- Closes the top and front of a drone's battery box. The packs enter from the rear.
- Datum: top of the roof, on the aircraft's centre line; x forward, z up.
- It is welded into a U-shaped tray: sides 295.4 mm apart inside, from x = -225 to 160, floor at z = -139.7, inner bend radius 2.3 mm.
- Hangers above take M6 screws at (±85, ±125), through rails welded under the roof.
- At the front, x = 160: two battery sockets with noses of 44 × 24 mm at y = ±76.75, z = -71, which must float; an M6 tie rod at y = 0, z = -61.
- M4 screws enter from the front at (y, z) = (±105, -16), (±105, -122), (54.75, -99), (98.75, -43), (-98.75, -99), (-54.75, -43).
- Load: a box of 35 kg at 3 g on the hangers; the packs lean on the front with 235 N.
- Spray. 120 a year.

Roof and front wall are one sheet with one bend, so no weld runs along the upper front edge, where spray strikes. 5052-H32 bends without cracking and welds well. The sheet is 2.28 mm thick, bent to an equal inner radius.

The laser cuts every opening in the flat. The hood is 294.8 mm wide, which leaves 0.3 mm on each side for the weld to close. At the full 295.4 mm between the tray's sides, a tray bent slightly narrow would not take it: near the floor its sides cannot spread. The wall's lower corners are cut off by 2.5 mm to clear the tray's inner radius.

The sockets' noses get openings of 46 × 26 mm, 1 mm clear on each side, so that they can float to meet a pack. Eight holes of 5.4 mm take press-in M4 nuts, because the sheet is too thin for a durable M4 thread. The hanger and tie-rod holes are 6.6 mm.

Powder coating follows once the box is welded.

The model, in FreeCAD:

```python
"""Box hood."""

import math
import FreeCAD as App
import Part
from FreeCAD import Vector

BOX_POST_X, BOX_POST_Y = 85, 125
BOX_POSTS = [(i * BOX_POST_X, k * BOX_POST_Y) for i in (-1, 1) for k in (-1, 1)]
BOX_X, BOX_W, BOX_Z, TRAY_T, HOOD_T = (-225, 160), 300, (-228, -86), 2.28, 2.28
PACK = (395, 141, 127)
TIE_D = 12
TIE_Z = -147
PACK_PLAY = 0.25
PACK_Y = (TIE_D + PACK[1]) / 2 + PACK_PLAY
COVER_Z = -155
COVER_SCREWS = [(y, z) for y in (-105, 105) for z in (-53, 53)]
SWITCH_Z = -157
SWITCH_NOSE = (44, 24, 16)
SWITCH_SCREWS = [(-22, -28), (22, 28)]
CLEAR = {3: 3.4, 4: 4.5, 5: 5.5, 6: 6.6}
CLINCH_HOLE = 5.4


def holes(spots, out, d, depth):
    """Holes from spots on a face that looks toward out."""
    return [Part.makeCylinder(d / 2, depth, Vector(*spot), Vector(*out) * -1) for spot in spots]


def level(points, z):
    return [(x, y, z) for x, y in points]


def rounded(w, h, r, depth, origin):
    """Block with rounded corners, w along y and h along z, from origin back along -x."""
    block = Part.makeBox(depth, w, h, origin - Vector(depth, w / 2, h / 2))
    middle = origin.x - depth / 2
    corners = [e for e in block.Edges if abs(e.CenterOfMass.x - middle) < 0.01]
    return block.makeFillet(r, corners)


BOX_H = BOX_Z[1] - BOX_Z[0]
HOOD_W = BOX_W - 2 * TRAY_T  # the room between the tray's sides
WALL_NUTS = [(y, COVER_Z + z) for y, z in COVER_SCREWS] + [(k * PACK_Y + y, SWITCH_Z + z) for k in (1, -1) for y, z in SWITCH_SCREWS]
HOOD_H, HOOD_NOTCH = BOX_H - TRAY_T, 2.5
HOOD_PLAY = 0.3  # on each side, for a tray bent slightly narrow; the weld closes it


def make_box_hood():
    """Roof and front wall in one, welded between the tray's sides; the roof's top is z = 0."""
    half = HOOD_W / 2 - HOOD_PLAY
    back, front = BOX_X
    bend_x, bend_z = front - 2 * HOOD_T, -2 * HOOD_T  # centre of both bend radii

    def at(x, z):
        return Vector(x, -half, z)

    def bend(r):
        s = r * math.sqrt(0.5)
        return Part.Arc(at(bend_x, bend_z + r), at(bend_x + s, bend_z + s), at(bend_x + r, bend_z)).toShape()

    roof = Part.makePolygon([at(bend_x, -HOOD_T), at(back, -HOOD_T), at(back, 0), at(bend_x, 0)])
    wall = Part.makePolygon([at(front, bend_z), at(front, -HOOD_H), at(front - HOOD_T, -HOOD_H), at(front - HOOD_T, bend_z)])
    section = Part.Face(Part.Wire([roof, bend(2 * HOOD_T), wall, bend(HOOD_T)]))
    hood = section.extrude(Vector(0, 2 * half, 0))

    notches = [e for e in hood.Edges if abs(e.CenterOfMass.z + HOOD_H) < 0.01 and abs(abs(e.CenterOfMass.y) - half) < 0.01]
    hood = hood.makeChamfer(HOOD_NOTCH, notches)

    cuts = holes(level(BOX_POSTS, 0), (0, 0, 1), CLEAR[6], HOOD_T)
    cuts += holes([(BOX_X[1], y, z - BOX_Z[1]) for y, z in WALL_NUTS], (1, 0, 0), CLINCH_HOLE, HOOD_T)
    cuts += holes([(BOX_X[1], 0, TIE_Z - BOX_Z[1])], (1, 0, 0), CLEAR[6], HOOD_T)
    for k in (-1, 1):
        cuts.append(rounded(SWITCH_NOSE[0] + 2, SWITCH_NOSE[1] + 2, 4, HOOD_T, Vector(BOX_X[1], k * PACK_Y, SWITCH_Z - BOX_Z[1])))
    return hood.cut(cuts)


result = make_box_hood()
Part.show(result)
```
